- It keeps a torsion spring centred on the pivot of a tiller arm. The spring swings the arm upright when the hand lets go.
- Pivot: a fixed Ø16 steel pin.
- Spring: 5 mm wire, 44 mean diameter, 9 turns. It is wound up by 70° with the arm upright and by another 65° with the arm down.
- Room along the pin: 53, from the inside of the arm's wall to a damper that must stay free.
- The coil rubs and shifts at each stroke, hundreds of times a day. No squeal, and no grease near the hands.
- Dry, 5 to 40 °C. 200 a year.

A torsion spring gets narrower as it winds up, and that sets the outside diameter. The coil is 39 inside at first. After 135° its mean diameter falls to 44 × 9 / 9.375 = 42.2, which leaves 37.2 inside. An arbor of Ø35 still has about 1 mm all round, so the coil can't bind, yet it can't wander far off the pivot either.

Acetal slides on steel without grease or noise and doesn't wear the wire's coating.

The bore is 16.5, so it slips over the pin and turns if the coil drags it. The length is 52, half a millimetre short at each end, so it never presses on the damper.

With such a plain shape there is nothing to mould: black rod is sawn to length and drilled through.

The model, in CadQuery:

```python
"""Spring arbor."""

import cadquery as cq

PIVOT_D = 16
DAMPER_T = 10
DAMPER_EAR = 3
ARBOR_D = 35  # it keeps the spring's coil centred on the pivot
ARM_W = 72
ARM_T = 3

result = (
    cq.Workplane("XY")
    .circle(ARBOR_D / 2)
    .circle((PIVOT_D + 0.5) / 2)
    .extrude(ARM_W - 2 * ARM_T - DAMPER_T - DAMPER_EAR - 1)
)
```
